- Carries a rotary encoder that also serves as the bearing of a belt's return pulley.
- Datum: the encoder's axis, at the top of a wooden block; x towards the belt, z up.
- Block: 38 mm wide, from x = -11.5 back to -81.5; two 4 mm washer-head screws, 10.5 mm across the head, go into it at x = -37 and -60.
- Encoder: 38 mm across, standing on this part with its shaft down. Pilot 20 mm across and 5 long; M3 threads, 6 deep, at (-15, 0) and (7.5, ±13).
- The belt runs at z = -13. It pulls 28 N along +x at rest, and up to 340 N for a moment in a crash.
- Clearance: a moving cart part passes at z = -3.5.
- Needed once a year; classroom use.

The encoder overhangs the block, and the belt tries to tilt it. Aluminium sheet of 3 mm, alloy 5052-H32, is enough: across the pilot hole, a crash puts 340 N x 14.5 mm on 30 x 3 mm, or about 110 MPa, and this sheet yields at about 160 MPa.

The outline, 92 x 50 mm with clipped corners, is laser cut. It runs 22 mm past the axis, 3 mm beyond the encoder's body, and back to x = -70, 10 mm behind the last screw. The pilot hole is reamed to 20 mm after cutting, since it sets the pulley's position; a 0.5 mm chamfer on top leads the encoder in.

The three M3 holes are countersunk from below. The one at x = -15 lies over the block, where a raised head would lift the plate. The two block screws pass plain 4.5 mm holes.

The part in FreeCAD (millimetres):

```python
"""Return plate."""

import math
import FreeCAD as App
import Part
from FreeCAD import Vector

CLEAR = {3: 3.4, 4: 4.5, 5: 5.5}
SINK = {3: 6.72, 4: 8.96}  # ISO 10642 heads
LEAD_IN = 0.5
ENCODER_PILOT = 20
ENCODER_PCD = 30
ENCODER_SCREWS = [(ENCODER_PCD / 2 * math.cos(math.radians(a)), ENCODER_PCD / 2 * math.sin(math.radians(a))) for a in (0, 120, 240)]
RETURN_PLATE_L, RETURN_PLATE_W, RETURN_PLATE_T, RETURN_PLATE_NOSE, RETURN_PLATE_CLIP = 92, 50, 3, 22, 3
RETURN_SCREW_XS = (-60, -37)

x0, x1 = RETURN_PLATE_NOSE - RETURN_PLATE_L, RETURN_PLATE_NOSE
y0, y1 = -RETURN_PLATE_W / 2, RETURN_PLATE_W / 2
c = RETURN_PLATE_CLIP
outline = Part.makePolygon([
    Vector(x0 + c, y0, 0),
    Vector(x1 - c, y0, 0),
    Vector(x1, y0 + c, 0),
    Vector(x1, y1 - c, 0),
    Vector(x1 - c, y1, 0),
    Vector(x0 + c, y1, 0),
    Vector(x0, y1 - c, 0),
    Vector(x0, y0 + c, 0),
    Vector(x0 + c, y0, 0),
])
plate = Part.Face(outline).extrude(Vector(0, 0, RETURN_PLATE_T))

# the encoder's 20 mm pilot
plate = plate.cut(Part.makeCylinder(ENCODER_PILOT / 2, RETURN_PLATE_T + 2, Vector(0, 0, -1)))
plate = plate.cut(Part.makeCone(ENCODER_PILOT / 2, ENCODER_PILOT / 2 + LEAD_IN, LEAD_IN, Vector(0, 0, RETURN_PLATE_T - LEAD_IN)))

for x, y in ENCODER_SCREWS:
    plate = plate.cut(Part.makeCylinder(CLEAR[3] / 2, RETURN_PLATE_T + 2, Vector(-x, y, -1)))
    plate = plate.cut(Part.makeCone(SINK[3] / 2, CLEAR[3] / 2, (SINK[3] - CLEAR[3]) / 2, Vector(-x, y, 0)))

for x in RETURN_SCREW_XS:
    plate = plate.cut(Part.makeCylinder(CLEAR[4] / 2, RETURN_PLATE_T + 2, Vector(x, 0, -1)))

result = plate.removeSplitter()
Part.show(result)
```
